The stand of an ingot oven has two side frames, and this member ties them together at six places. It fits between flat steel faces 600 mm apart. Half belong to rails 50 mm high, the others to posts and solid bars, and its top must lie level with the rails' tops, so that the oven rests evenly on those beneath it. The worst-placed one carries 1 kN of oven downwards and 1 kN of motor pull sideways, both at mid-length, in a warm and dusty foundry. With 40 machines a year, 240 are needed.

Down and sideways loads are equal, so a square section suits. I use S235 hollow section, 50 × 50 × 5, sawn square to 600 mm and welded in. At 50 mm it is as high as the rails it meets, so its top comes level without packing.

Each load bends it with 1,000 × 600 / 4 = 150 N m. The section modulus, with its round corners, is 11,300 mm³, so that is 13 MPa each way and 26 MPa at most together. The 5 mm wall is heavier than the stress asks. The rail needs no holes or machining, only two saw cuts.

The model, in build123d:

```python
"""Cross rail."""

from build123d import *

FRAME_TUBE = (50, 50, 5)
TUBE_CORNER = 1.5  # outer corner radius, in walls
T = FRAME_TUBE[0]
FRAME_WIDTH = 700
INNER_Y = FRAME_WIDTH / 2 - T
ACROSS = {"X": Plane.YZ, "Y": Plane.ZX, "Z": Plane.XY}
CUT = Mode.SUBTRACT


def both(size):
    return (-size / 2, size / 2)


def raise_to(sketch, plane, limits, mode=Mode.ADD):
    """Extrudes a sketch between two limits along the plane's normal."""
    extrude(plane.offset(min(limits)) * sketch, abs(limits[1] - limits[0]), dir=plane.z_dir, mode=mode)


def rounded(u, v, radius):
    """A rectangle between the limits u and v, with round corners."""
    with BuildSketch(mode=Mode.PRIVATE) as shape:
        with Locations((sum(u) / 2, sum(v) / 2)):
            RectangleRounded(abs(u[1] - u[0]), abs(v[1] - v[0]), radius)
    return shape.sketch


def tube(axis, length, w, h, wall):
    """A length of hollow section, centred on the origin; w lies along the next axis."""
    corner = TUBE_CORNER * wall
    raise_to(rounded(both(w), both(h), corner), ACROSS[axis], both(length))
    raise_to(rounded(both(w - 2 * wall), both(h - 2 * wall), corner - wall), ACROSS[axis], both(length), CUT)


axis = "Y"
length = 2 * INNER_Y
section = FRAME_TUBE

with BuildPart() as piece:
    tube(axis, length, *section)

result = piece.part
```
